A plastic cap closes the rear of a robot joint, and this seal keeps dust and splashes (IP54) out of the gap. The joint's barrel is cut at a slant of 24°, so the rim is a slightly egg-shaped oval: in the plane of the cut its outer edge lies 95.7 mm from the barrel's axis on one side, 101.6 mm on the opposite side, and 90.6 mm to either flank. The cap's wall is 2.5 mm thick and flush with the rim's outside. Ribs inside the cap stand on the casting from 3.6 mm inside the outer edge, or 4.2 mm on the long side, and stop the cap 2 mm above the rim. The cap comes off for service and must not need a hard pull. 600 a year.

The ribs fix the gap at 2 mm, so the seal only has to fill it and push back gently. I use soft closed-cell foam, 3 mm thick, which is squeezed by a third; open cells would let splashes through at so light a squeeze. A moulded rubber cord would need more force and its own mould for this oval; foam sheet is cut flat on a steel-rule die in one stroke.

In the plane of the cut the rim is close to an ellipse, so the ring is one too: 196.5 x 180.6 mm outside. Its centre lies 3.1 mm off the barrel's axis, towards the long side, which follows the egg shape well enough for foam.

The ring starts 0.3 to 0.6 mm inside the rim's edge, so squeezed foam does not bulge out at once. It is 3 mm wide, which puts most of it under the cap's wall and ends it, on the rim, 0.1 to 0.9 mm short of the ribs. Near the short side that is not enough: the ribs run along the barrel's axis, not square to the cut, so at the cap's underside the two nearest ones reach 0.6 mm over the ring's inner edge and would pinch it. Nor can foam be cut and glued to 0.1 mm. The ring must get a notch in its inner edge, 1.5 mm deep and 5 mm wide, at each of the four ribs nearest the short side; that leaves at least 0.9 mm free there. It is glued to the casting, so it stays there when the cap comes off.

The part in build123d (millimetres):

```python
"""Cap gasket 45."""

import math
from functools import cache
from typing import NamedTuple
from build123d import *

class Barrel(NamedTuple):
    """A crowned barrel about Z, measured from the side port's axis."""
    radius: float
    crown: float
    widest: float
    back: float
    edge: float
    seam: float
    recess: float
    wall: float
    seat: float = 0  # bored for the cap's ribs

    def at(self, z):
        return self.radius - self.crown + math.sqrt(self.crown**2 - (z - self.widest) ** 2)


BARREL_45 = Barrel(radius=94, crown=1500, widest=-15, back=150, edge=14, seam=86, recess=58, wall=6, seat=82)
SEAM_SLANT = 24
FOAM = 3
FOAM_WIDTH = 3
ON_BASE = (Align.CENTER, Align.CENTER, Align.MIN)


def slope(angle):
    return math.tan(math.radians(angle))


def drill(*patterns):
    for holes in patterns:
        with Locations(*[Plane(at, z_dir=way) for at, way in holes.places]):
            with Locations((0, 0, -1)):
                Cylinder(holes.d / 2, holes.depth + 1 + holes.through, align=ON_BASE, mode=Mode.SUBTRACT)
                if holes.sink:
                    Cone(holes.sink / 2 + 1, 1, holes.sink / 2, align=ON_BASE, mode=Mode.SUBTRACT)
            if holes.pitch and not holes.through:
                Cylinder((holes.d - holes.pitch) / 2, holes.depth + 2 * holes.pitch, align=ON_BASE, mode=Mode.SUBTRACT)


def plate(sketch, thickness, *patterns):
    with BuildPart() as piece:
        extrude(sketch, thickness)
        drill(*patterns)
    return piece.part


@cache
def make_cap_gasket(barrel):
    """Follows the slanted rim, in the seam's plane"""
    reach = barrel.radius * slope(SEAM_SLANT)
    near, far = (barrel.at(barrel.seam + way * reach) / math.cos(math.radians(SEAM_SLANT)) for way in (1, -1))
    with BuildSketch() as sketch:
        with Locations(((near - far) / 2, 0)):
            Ellipse((near + far) / 2 - 0.3, barrel.at(barrel.seam) - 0.3)
            Ellipse((near + far) / 2 - 0.3 - FOAM_WIDTH, barrel.at(barrel.seam) - 0.3 - FOAM_WIDTH, mode=Mode.SUBTRACT)
    return plate(sketch.sketch, FOAM)


result = make_cap_gasket(BARREL_45)
```
